- One of four legs that carry a spraying drone and its tank; it leans 20° from vertical.
- Distances run up the leg from the axis of the skid, a 20 mm tube lying across its foot.
- Foot clamp: 20 mm bore up to 46 mm, with 3.8 mm pegs at 38 mm.
- Cross-tube clamp: 20 mm bore, centred at 184 mm, with 3.8 mm pegs there.
- Upper clamp, 20 mm bore, centred at 351 mm: the tank's M4 screw passes through it and the leg. The tank's screws in two neighbouring legs are 142 ±1.9 mm apart.
- Top: a slit socket of 20.24 mm bore grips the last 58 mm. The frame plate above is level and meets the leg's axis at 517.5 mm.
- Pegs and screw lie in the plane of the lean.
- Load: 194 N straight up at the foot in a hard landing.
- Stubble, mud, pesticides.
- 8,000 a year.

The clamps fix a 20 mm outside, so the wall decides the strength. The weakest place is the tank's screw hole, because it cuts the two sides that bending loads most. There the landing gives 194 x 351 x sin 20° = 23,300 N mm. With a 1 mm wall and a 6 mm hole the section modulus left is about 171 mm³, so the stress is 136 MPa. 6061-T6 yields at about 240.

The hole is 6 mm for an M4 screw: ±1 mm at each of two legs takes up the tank's ±1.9 mm. The two peg holes are 4.1 mm.

The leg starts 10.5 mm from the skid's axis, which leaves 0.5 mm to the skid's surface. Its top is mitred at 20°, so it bears flat on the frame plate and the socket's grip need not carry the landing alone.

It is sawn tube, drilled in a jig and anodised.

CAD program (OpenSCAD, mm):

```openscad
// Leg.

$fn = 96;

ARM_Z = 528;  // height of the arm tubes' axes
BOTTOM_T = 2.66;
PLATE_GAP = 50;
DECK_LOW = ARM_Z - PLATE_GAP / 2;
PLATE_UNDER = DECK_LOW - BOTTOM_T;
LEG_D = 20;
LEG_WALL = 1.0;
LEG_LEAN = 20;
SKID_Z = 14;
BRACE_AT = [184, 351];  // along the leg from the skid
SKID_TEE = [LEG_D, 32, LEG_D, 46];
HANGER_HOLE = 6;
PEG_HOLE = 4.1;
PEG_IN = 8;
BUTT_GAP = 0.5;

LEG_TOP = (PLATE_UNDER - SKID_Z) / cos(LEG_LEAN);  // from the skid to the bottom plate

// A length of tube along x, with holes right through along y: [x, diameter].
module tube(d, wall, start, end, holes = []) {
    difference() {
        translate([start, 0, 0])
            rotate([90, 0, 90])
                linear_extrude(end - start)
                    difference() {
                        circle(d = d);
                        circle(d = d - 2 * wall);
                    }
        for (hole = holes)
            translate([hole[0], 0, 0])
                rotate([90, 0, 0])
                    cylinder(d = hole[1], h = 2 * d, center = true);
    }
}

module leg() {
    difference() {
        tube(LEG_D, LEG_WALL, LEG_D / 2 + BUTT_GAP, LEG_TOP + LEG_D, [
            [SKID_TEE[3] - PEG_IN, PEG_HOLE],
            [BRACE_AT[0], PEG_HOLE],
            [BRACE_AT[1], HANGER_HOLE]
        ]);
        // mitred, to bear on the bottom plate
        translate([LEG_TOP, 0, 0])
            rotate([0, 0, LEG_LEAN])
                translate([0, -2 * LEG_D, -LEG_D])
                    cube([3 * LEG_D, 4 * LEG_D, 2 * LEG_D]);
    }
}

leg();
```
